Where a drone's leg meets its skid, two carbon tubes have to be joined at right angles. Take the point where their axes cross as datum.

The skid tube is 24 in diameter and runs straight through, level. The leg tube is 22 x 20; it ends 14 from the datum and leans 30° from upright. A notch 3 wide and 4.5 deep runs across its end, in the plane square to the skid, to fix its angle. The ground is 14 below the skid's axis.

A hard landing brings 900 N straight up at the skid. The leg must come out for repair with a hex key; the skid may stay in for good. There are two joints on each aircraft, so 300 a year. Mud, rain and wet grass are normal.

At 30° of lean, 900 N becomes 780 N along the leg and 450 N across it. The leg's socket therefore matters most, and I mill the joint from 6061 in one piece.

The skid is bonded into a sleeve 38 long, bored 24.2 to leave a 0.1 glue gap. The sleeve is 27.6 in diameter, so it just clears the ground. The leg enters a boss 28 deep and lands on a ledge 14 from the skid's axis, which takes the push without loading the clamp.

Inboard, the boss is slit 1.2 wide between two ears, and two M3 screws close it on the tube. Outboard, a spine thickens the boss and holds a 3 mm pin, which sits in the tube's notch and keeps the skid in line. A band 7 high stiffens the mouth, where the tube bends hardest within the joint, at 450 x 42 = 18,900 N mm; further up the leg it bends harder still. The tube presses harder at the ledge, with about 675 N against 225 N at the mouth, but there the sleeve backs the boss.

The model, in FreeCAD:

```python
"""Tee. The origin is the datum. Z runs up the leg, 30° off upright; Y runs along the skid, and X points outboard."""

from math import hypot
import FreeCAD as App
import Part
from FreeCAD import Vector

UP = Vector(0, 0, 1)
RIGHT = Vector(1, 0, 0)
FORE = Vector(0, -1, 0)
CLEAR = {2: 2.4, 2.5: 2.9, 3: 3.4, 4: 4.5, 5: 5.5}
LEAD_IN = 0.5


def facing(x, y, z, way):
    """A place on a face, its direction pointing out of the material: where a hole starts and a screw's head bears."""
    return Vector(x, y, z), way


KEY_D, KEY_L, KEY_AT = 3, 6, 2.5  # the pin in the leg tube's notch: its diameter, its length and its height above the tube's end
SLIT = 1.2
SKID_D = 24
LEG_D = 22
LEG_FROM = 14
SLIT_FROM = LEG_D / 2 - 1.5
SOCKET_SEAT_D = 6
TEE_H, TEE_L, TEE_D, TEE_BORE, TEE_BOSS, TEE_BAND, TEE_BAND_H = 42, 38, 27.6, SKID_D + 0.2, 26, 1, 7
TEE_EAR_X, TEE_EAR_HALF, TEE_SPINE_X = -19.5, 5.5, 16
TEE_CLAMPS = [facing(-15.5, 1 - TEE_EAR_HALF, z, FORE) for z in (21, 31)]


def drill(shape, places, d, depth, start=0):
    for at, way in places:
        shape = shape.cut(Part.makeCylinder(d / 2, depth - start, at - way * start, way * -1))
    return shape


def lead_in(shape, places, d, size=LEAD_IN):
    """A bevel at the mouth of a bore."""
    for at, way in places:
        shape = shape.cut(Part.makeCone(d / 2, d / 2 + size, size, at - way * size, way))
    return shape


def block(x0, x1, y0, y1, z0, z1):
    return Part.makeBox(x1 - x0, y1 - y0, z1 - z0, Vector(x0, y0, z0))


def prism(points, height):
    """A prism up from XY through corners (x, y) or (x, y, radius)."""
    corners = [Vector(p[0], p[1], 0) for p in points]
    solid = Part.Face(Part.makePolygon(corners + corners[:1])).extrude(UP * height)
    for p in points:
        if len(p) > 2:
            middle = Vector(p[0], p[1], height / 2)
            solid = solid.makeFillet(p[2], [e for e in solid.Edges if e.CenterOfMass.distanceToPoint(middle) < 0.01])
    return solid


def both_flanks(points):
    return points + [(p[0], -p[1], *p[2:]) for p in points[::-1]]


KEY_HOLE = KEY_D - 0.02
TEE_MOUTH, TEE_SKID, TEE_KEY = [facing(0, 0, TEE_H, UP)], [facing(0, -TEE_L / 2, 0, FORE)], facing(TEE_SPINE_X, 0, LEG_FROM + KEY_AT, RIGHT)
TEE_WAY, TEE_BLEND, TEE_SKID_BEVEL = LEG_D - 4, 8.2, 0.3


def tee_plan(height, grow=0):
    """The leg's boss, with a spine outboard and the clamp's ears inboard."""
    radius = TEE_BOSS / 2 + grow
    boss = Part.makeCylinder(radius, height)
    ears = prism(both_flanks([(TEE_EAR_X - grow, TEE_EAR_HALF + grow, 1), (0, TEE_EAR_HALF + grow)]), height)
    spine = prism(both_flanks([(0, 3), (8, 9.5 + grow), (TEE_SPINE_X + grow, 2 + grow, 1.5)]), height)
    solid = boss.fuse(ears).fuse(spine).removeSplitter()
    corners = [e for e in solid.Edges
               if abs(hypot(e.CenterOfMass.x, e.CenterOfMass.y) - radius) < 0.01 and e.CenterOfMass.x < 0]
    return solid.makeFillet(TEE_BLEND - grow, corners)


def tee_side():
    """Seen along the skid: the ears and the spine run down into the sleeve."""
    points = [(TEE_EAR_X - 2, TEE_H), (TEE_EAR_X - 2, 19), (-TEE_BOSS / 2, 2), (TEE_BOSS / 2, 0), (TEE_SPINE_X + 2, 13), (TEE_SPINE_X + 2, TEE_H)]
    corners = [Vector(x, -TEE_L, z) for x, z in points]
    return Part.Face(Part.makePolygon(corners + corners[:1])).extrude(Vector(0, 2 * TEE_L, 0))


tee = tee_plan(TEE_H)
band = tee_plan(TEE_BAND_H, TEE_BAND).translated(Vector(0, 0, TEE_H - TEE_BAND_H))
tee = tee.fuse(band).removeSplitter()
tee = tee.common(tee_side())
tee = tee.fuse(Part.makeCylinder(TEE_D / 2, TEE_L, Vector(0, -TEE_L / 2, 0), Vector(0, 1, 0))).removeSplitter()
tee = drill(tee, TEE_SKID, TEE_BORE, TEE_L)
tee = lead_in(tee, TEE_SKID, TEE_BORE, TEE_SKID_BEVEL)
tee = drill(tee, TEE_MOUTH, LEG_D, TEE_H - LEG_FROM)
tee = drill(tee, TEE_MOUTH, TEE_WAY, TEE_H)
tee = lead_in(tee, TEE_MOUTH, LEG_D)
tee = tee.cut(block(TEE_EAR_X - 2, -SLIT_FROM, -SLIT / 2, SLIT / 2, -TEE_D / 2, TEE_H))
tee = drill(tee, TEE_CLAMPS, SOCKET_SEAT_D, 0, -9)
tee = drill(tee, TEE_CLAMPS, CLEAR[3], TEE_EAR_HALF - 1)
tee = drill(tee, TEE_CLAMPS, 3, 2 * TEE_EAR_HALF + 3)
tee = drill(tee, [TEE_KEY], KEY_HOLE, KEY_L)

result = tee.removeSplitter()
Part.show(result)
```
